The inlet plate leads room air into a centrifugal fan wheel and covers the hole through which the wheel is fitted. It comes off for cleaning. Heights in mm from the case's flat inlet face, radii from the fan's axis.

- Case: hole of radius 175; M4 threads on radius 195 at 0, ±67.5, ±112.5 and 180° for this plate.
- A guard's four feet stand on the plate, with M4 screws through both on radius 195 at ±22.5 and ±157.5°. The guard's underside is at 27.5.
- The wheel's eye has a bore of radius 133.5, and its edge is at height 13. The plate must not touch it, yet little air may leak back between them.
- A 12 mm finger must not pass between plate and guard.
- Made 2,000 times a year; wiped with alcohol.

A smooth round mouth can't be folded, so I draw it from a laser-cut ring of 1 mm DC01, then pierce, trim and powder coat it.

The mouth's bore is 260 mm. With the sheet's thickness that leaves 2.5 mm to the wheel's eye all round, and 2.3 at the eye's edge, where the bell starts to curve. That is enough for run-out and for centring by hand. The mouth ends at height 10, so it overlaps the eye by 3 mm, and air leaking back has to turn through a narrow ring.

From the mouth the sheet rolls over a bell of 8 mm radius to a crest 20 mm high. That leaves 7.5 mm under the guard, too little for the finger. It then slopes down to a step and a flat flange from about radius 187 to 200, which lies on the case. Ten 4.5 mm holes take the screws. The edge also has six shallow notches, and the flange two 4 mm holes.

The model, in OpenSCAD:

```openscad
// Inlet plate.

$fn = 96;

T = 1;  // thickness of the sheet
M4_CLEAR = 4.5;
PLATE_R = 200;
SCREW_R = 195;
MOUTH_R = 130;
STEP_R = 185;
STEP_W = 4;
STEP_H = 8;
CREST_H = 22;
BELL_R = 8;
MOUTH_Z = 10;
PLATE_ANGLES = [0, 67.5, 112.5, 180, 247.5, 292.5];
GUARD_ANGLES = [22.5, 157.5, 202.5, 337.5];
NOTCH_ANGLES = [33, 58, 131];  // each has its like opposite
NOTCH_W = 26;
NOTCH_D = 5;
NOTCH_SLOPE = 35;
HOOK_HOLE = 4;
HOOK_ANGLES = [90, 270];

ARC_STEP = 7.5;  // degrees of bend per facet
eps = 0.01;

function heading(a, b) = atan2(b.y - a.y, b.x - a.x);
function normal(a) = [-sin(a), cos(a)];

// One skin of the sheet, at a signed distance from its middle line.
function skin(points, radii, side) = let (last = len(points) - 1) [
    points[0] + side * normal(heading(points[0], points[1])),
    for (k = [0 : len(radii) - 1])
        let (
            p = points[k + 1],
            r = radii[k],
            a = heading(points[k], p),
            turn = (heading(p, points[k + 2]) - a + 540) % 360 - 180,
            setback = r * tan(abs(turn) / 2),
            centre = p - setback * [cos(a), sin(a)] + sign(turn) * r * normal(a),
            n = ceil(abs(turn) / ARC_STEP)
        )
        for (i = [0 : n])
            centre + (side - sign(turn) * r) * normal(a + turn * i / n),
    points[last] + side * normal(heading(points[last - 1], points[last]))
];

// Section of formed sheet, from the corners and radii of its middle line.
module bent(points, radii, t = T) {
    near = skin(points, radii, -t / 2);
    far = skin(points, radii, t / 2);
    polygon(concat(near, [for (i = [len(far) - 1 : -1 : 0]) far[i]]));
}

module inlet_section() {
    throat = MOUTH_R + T / 2;
    bent([
        [PLATE_R, T / 2],
        [STEP_R, T / 2],
        [STEP_R - STEP_W, STEP_H],
        [throat, CREST_H],
        [throat, MOUTH_Z]
    ], radii = [3, 4, BELL_R]);
}

// Rim notch on +x, widest at the rim.
module notch() {
    inner_w = NOTCH_W - 2 * NOTCH_D / tan(NOTCH_SLOPE);
    translate([0, 0, -eps])
        linear_extrude(T + 2 * eps)
            polygon([
                [PLATE_R - NOTCH_D, -inner_w / 2],
                [PLATE_R, -NOTCH_W / 2],
                [PLATE_R + 1, -NOTCH_W / 2],
                [PLATE_R + 1, NOTCH_W / 2],
                [PLATE_R, NOTCH_W / 2],
                [PLATE_R - NOTCH_D, inner_w / 2]
            ]);
}

module rim_holes(angles, d) {
    for (angle = angles)
        rotate(angle)
            translate([SCREW_R, 0, -eps])
                cylinder(d = d, h = T + 2 * eps);
}

module plate() {
    difference() {
        rotate_extrude($fn = 240) inlet_section();
        for (angle = NOTCH_ANGLES, opposite = [0, 180])
            rotate(angle + opposite) notch();
        rim_holes(concat(PLATE_ANGLES, GUARD_ANGLES), M4_CLEAR);
        rim_holes(HOOK_ANGLES, HOOK_HOLE);
    }
}

plate();
```
